Warm air leaves a substation's transformer room through a fan, which needs a housing that joins it to a vent in the 2 mm steel end wall. The vent's cage, 483 x 383 mm, reaches 38 mm in from the wall's inner face, and its rivets end inside the wall on a rectangle of 535 x 435 mm about the same centre. On that centre the fan, 5.8 kg, mounts from the room's side by a 440 mm square plate with four 4.8 mm tapping screws on a 400 mm square, and its tube, 359 mm outside, points 100 mm toward the wall. It moves some 1700 m³/h of dusty air, none of which may leak back into the room; a partition stands 402 mm to one side of the centre, and the yearly need is 300.

The fan is round and the vent is rectangular, so the air needs a closed space in which to spread. A five-sided tray gives that, with its open side against the wall. It is laser-cut and folded from 1.5 mm DC01, which can be welded to the steel wall.

The depth of 175 mm is a sum: 100 mm of fan tube, 38 mm of cage, and 37 mm between them for the air to spread. The mouth is 620 x 520 mm, so its sides stand 41 mm outside the vent's rivets.

The fan's hole is 364 mm, which leaves 2.5 mm round the tube, and the fan's own plate covers that gap. The four screw holes are 3.7 mm, small enough for the tapping screws to cut their thread in the sheet.

The corners are relieved where the folds meet. Neighbouring sides end 0.4 mm apart, close enough to weld shut against leaks. The reliefs themselves would leave a hole some 5 mm wide at each of the four corners of the fan's face, and let air back into the room. So each seam is welded over its whole length, and the hole at its end is filled with weld over a copper block held inside. This is done before the tray is welded to the wall, while it can still be turned to bring each corner uppermost. The program draws the weld level with the sheet.

CAD program (CadQuery, mm):

```python
"""Fan box."""

import cadquery as cq

THIN = 1.5
FAN_BOX = (620, 520, 175)
FAN_BORE = 356
FAN_SCREW_PITCH = 400
UPRIGHT = (True, False, True)


def folded(w, length, depth, t, r):
    """A bent sheet of U section, open toward +y and running along Z; r is the inside radius."""
    outside = (
        cq.Workplane("XY")
        .box(w, depth, length, centered=UPRIGHT)
        .edges("|Z and <Y")
        .fillet(r + t)
    )
    inside = (
        cq.Workplane("XY", origin=(0, t, 0))
        .box(w - 2 * t, depth, length, centered=UPRIGHT)
        .edges("|Z and <Y")
        .fillet(r)
    )
    return outside.cut(inside)


def pan(w, h, depth, t):
    """A tray with its face on y = 0 and its flanges toward +y, relieved at the corners and welded shut there."""
    r = 2 * t
    relief, ear = r + t + 0.5, t + 0.3

    sides = folded(w, h - 2 * relief, depth, t, r)
    ends = folded(h, w - 2 * relief, depth, t, r).rotate((0, 0, 0), (0, 1, 0), 90)
    side_ears = (
        cq.Workplane("XY", origin=(0, relief, 0))
        .pushPoints([(-(w - t) / 2, 0), ((w - t) / 2, 0)])
        .box(t, depth - relief, h - 2 * ear, centered=UPRIGHT)
    )
    end_ears = (
        cq.Workplane("XZ", origin=(0, relief, 0))
        .rarray(1, h - t, 1, 2)
        .rect(w - 2 * ear, t)
        .extrude(-(depth - relief))
    )
    # Weld fills the reliefs and the seams between the sides, level with the sheet
    outside = (
        cq.Workplane("XY")
        .box(w, depth, h, centered=UPRIGHT)
        .faces("<Y")
        .edges()
        .fillet(r + t)
    )
    inside = (
        cq.Workplane("XY", origin=(0, t, 0))
        .box(w - 2 * t, depth, h - 2 * t, centered=UPRIGHT)
        .faces("<Y")
        .edges()
        .fillet(r)
    )
    weld = (
        cq.Workplane("XZ")
        .rarray(w - relief, h - relief, 2, 2)
        .rect(relief, relief)
        .extrude(-depth)
        .intersect(outside.cut(inside))
    )
    return sides.union(ends).union(side_ears).union(end_ears).union(weld)


bore = cq.Workplane("XZ").circle((FAN_BORE + 8) / 2).extrude(-THIN)
screws = (
    cq.Workplane("XZ")
    .rarray(FAN_SCREW_PITCH, FAN_SCREW_PITCH, 2, 2)
    .circle(3.7 / 2)
    .extrude(-THIN)
)

result = pan(*FAN_BOX, THIN).cut(bore).cut(screws)
```
